Two small control boxes, a handset and a stop button, are carried on round tube: a 25.4 mm hoop between games, and chair tubes of 19 to 32 mm during play. Each needs a bottom that closes the box and seats it on the tube, 100 a year in all. Heights count from the axis of a 25.4 mm tube. The box is 100 × 54 mm with 6 mm corners, its long side along the tube, and its rim comes down to 20.5 mm. Four 2.9 mm tapping screws enter it from below on a pattern of 83 × 37 mm; in the handset they also hold a circuit board whose underside lies at 24.5 mm. A hook-and-loop strap, 20 mm wide and 1.2 mm thick, goes round the tube. Thumbs press up to 25 mm from the box's middle, and the box must neither rock nor roll.

The seat has to suit several tube sizes, so it is a vee and not a hollow. Two ribs, each 3 mm thick, stand 32 mm apart along the tube and have 90 degree vees. Their flanks reach 12 mm from the middle. A 32 mm tube touches at 11.3 mm, so the largest still sits on the flanks. A press between the ribs can't rock the box; further out, the strap holds it down.

The strap passes through two slots, 23 × 2 mm, between the ribs. It pulls the plate straight down on to the tube, with no clamp or loose part.

The plate is 2.5 mm thick and follows the box's outline. Four bosses of 7 mm rise to 24.5 mm, the height of the board, and have 3.2 mm holes for the screws. Ribs below and bosses above make this a natural piece for printing in PA12 powder, and one shape serves both boxes.

The model, in CadQuery:

```python
"""Case base."""

from math import sqrt
import cadquery as cq

SIDES = RIGHT, LEFT = 1, -1
HOOP_D = 25.4
BOARDS = {"handset": (92, 46, 0, 24.5)}  # width, depth, y of the middle, z
BOARD_HOLE = 3.2
BOARD_MARGIN = 4.5
CASE = (100, 54)
CASE_CORNER = 6
BASE_Z = (18, 20.5)
STRAP_W, STRAP_T, BASE_RIBS = 20, 1.2, 16


def both_ways(half):
    """An outline from its right half."""
    return half + [(-x, y) for x, y in reversed(half) if x]


(under, top), vee = BASE_Z, HOOP_D / sqrt(2)
width, depth, _, seat_z = BOARDS["handset"]
board_holes = [(x * (width / 2 - BOARD_MARGIN), y * (depth / 2 - BOARD_MARGIN)) for x in SIDES for y in SIDES]

base = (
    cq.Workplane("XY", origin=(0, 0, under))
    .rect(*CASE)
    .extrude(top - under)
    .edges("|Z")
    .fillet(CASE_CORNER)
    .faces(">Z")
    .workplane(origin=(0, 0, top))
    .pushPoints([(0, way * (HOOP_D + STRAP_T) / 2) for way in SIDES])
    .slot2D(STRAP_W + 3, STRAP_T + 0.8)
    .cutThruAll()
    .faces(">Z")
    .workplane(origin=(0, 0, top))
    .pushPoints(board_holes)
    .circle(7 / 2)
    .extrude(seat_z - top)
    .faces(">Z")
    .workplane(origin=(0, 0, seat_z))
    .pushPoints(board_holes)
    .hole(BOARD_HOLE)
)

for way in SIDES:  # two vees sit on the tube, and the strap passes through two slots
    rib = (
        cq.Workplane("YZ", origin=(way * BASE_RIBS - 1.5, 0, 0))
        .polyline(both_ways([(0, vee), (vee - 6, 6), (vee - 3, 6), (vee, under + 1)]))
        .close()
        .extrude(3)
    )
    base = base.union(rib)

result = base
```
